The shoulder motor of a welding robot sticks out of the side of its aluminium housing. It needs a cover that keeps off hands and spatter but lets heat out. Measure from the housing's end face, on the motor's axis, which is level.

- Motor: 130 mm square with cut corners up to 51 mm out, then 84 mm round up to 79 mm; its plug reaches 60 mm from the axis.
- Fixing: four M5 threads, 95 mm from the axis, above, below and at both sides.
- A gasket, 1.2 mm thick when pressed, lies on the face and seals the housing, so the cover itself may be ventilated.
- Falling spatter and drips must not enter straight.
- Someone may lean on it.
- 300 a year.

An octagonal shell, 164 mm across its flats, clears the square motor by about 14 mm a side. It is 103 mm high, which leaves 22 mm of air behind the encoder. I mould it in PC-ABS with 3 mm walls, 2.4 mm at the louvres, and 0.6° of draft.

Heat leaves through three louvres in the end, each 100 mm long and standing 12 mm proud. They open downward, so falling drips and spatter pass over them. Their mouths lean 4°, where the mould's two halves shut on each other; without that lean they would rub, and with it no slide is needed.

Inside corners at roof, flange and the louvres' roots are rounded by 1.5 mm, half the wall; the slanting ones inside each louvre get 1.2 mm, half of its thinner wall. A round flange with four tabs sits on the gasket, and slots open at the rim take the M5 screws.

The model, in CadQuery:

```python
"""Shoulder cover. The origin lies on the motor's axis, on the pressed gasket, 1.2 mm out from the housing's end face; z points outward and y up."""

import math
import cadquery as cq

CLEAR = {3: 3.4, 4: 4.5, 5: 5.5, 6: 6.6, 8: 9, 10: 11, 12: 13.5}

TAB_R = 95
SHELL, MOULD_DRAFT = 3, 0.6
SHELL_BLEND, LOUVRE_WALL, LOUVRE_EDGE = SHELL / 2, 2.4, 0.8  # inside corners are rounded with half the wall
SHUT_OFF = 4  # degrees that the louvres' mouths and ends lean, where the mould's halves meet
SHOULDER_COVER = (164, 37, 103, (100, 48, 24, 12))  # across flats, corner, height, louvres: length, pitch, width, height


def octagon(flats, corner, r):
    a, b = flats / 2, flats / 2 - corner
    points = [(a, -b), (a, b), (b, a), (-b, a), (-a, b), (-a, -b), (-b, -a), (b, -a)]
    return cq.Sketch().polygon(points + points[:1]).vertices().fillet(r).reset()


def stack(rows):
    """A body through flat sections, each (z, x from, x to, y from, y to)."""
    sections = [
        cq.Wire.makePolygon([cq.Vector(x0, y0, z), cq.Vector(x1, y0, z), cq.Vector(x1, y1, z), cq.Vector(x0, y1, z)], close=True)
        for z, x0, x1, y0, y1 in rows
    ]
    return cq.Workplane(obj=cq.Solid.makeLoft(sections, True))


def shut_off(height):
    return height * math.tan(math.radians(SHUT_OFF))


def louvre(y, height, length, width, rise, wall=0):
    """A louvre that is open downward, or with wall the air's way through it."""
    x, y, run = length / 2 - wall, y - width / 2, (width - 3) / rise
    mouth, back = y - (SHELL_BLEND if wall else 0), y + width + 0.5 - wall * math.hypot(1, run)
    wedge = stack([(height + z, shut_off(z) - x, x - shut_off(z), mouth + shut_off(z), back - z * run) for z in (-SHELL - 2, rise - wall)])
    hips = wedge.edges("not #Z")
    return hips.edges(">Y").fillet(LOUVRE_WALL / 2) if wall else hips.fillet(LOUVRE_EDGE)


def blend_root(body, height):
    """Rounds the foot of whatever stands on the body's flat face at this height."""
    flat = body.faces("|Z").filter(lambda f: abs(f.Center().z - height) < 0.1).val()
    return body.newObject([edge for root in flat.innerWires() for edge in root.Edges()]).fillet(SHELL_BLEND)


def shell_room(flats, corner, height, louvres):
    length, pitch, width, rise = louvres
    room = (
        cq.Workplane("XY", origin=(0, 0, -1))
        .placeSketch(octagon(flats - 2 * SHELL, corner - 1.8, 3))
        .extrude(height + 1 - SHELL, taper=MOULD_DRAFT)
        .faces(">Z")
        .edges()
        .fillet(SHELL_BLEND)
    )
    for y in (-pitch, 0, pitch):
        room = room.union(louvre(y, height, length, width, rise, LOUVRE_WALL))
    return room


def shell_body(flats, corner, height, louvres):
    length, pitch, width, rise = louvres
    body = (
        cq.Workplane("XY")
        .placeSketch(octagon(flats, corner, 5))
        .extrude(height, taper=MOULD_DRAFT)
        .faces(">Z")
        .edges()
        .fillet(3)
    )
    for y in (-pitch, 0, pitch):
        body = body.union(louvre(y, height, length, width, rise))
    return blend_root(body, height)


tabs = cq.Workplane("XY").polarArray(TAB_R, 0, 360, 4).rect(22, 44).extrude(SHELL).edges("|Z").fillet(4)
slots = cq.Workplane("XY").polarArray(TAB_R + 10, 0, 360, 4).slot2D(20 + CLEAR[5], CLEAR[5]).extrude(SHELL)  # the screws' slots

cover = cq.Workplane("XY").circle(TAB_R + 1).extrude(SHELL).union(tabs).cut(slots)
cover = cover.union(shell_body(*SHOULDER_COVER))
cover = blend_root(cover, SHELL)
cover = cover.cut(shell_room(*SHOULDER_COVER))

result = cover
```
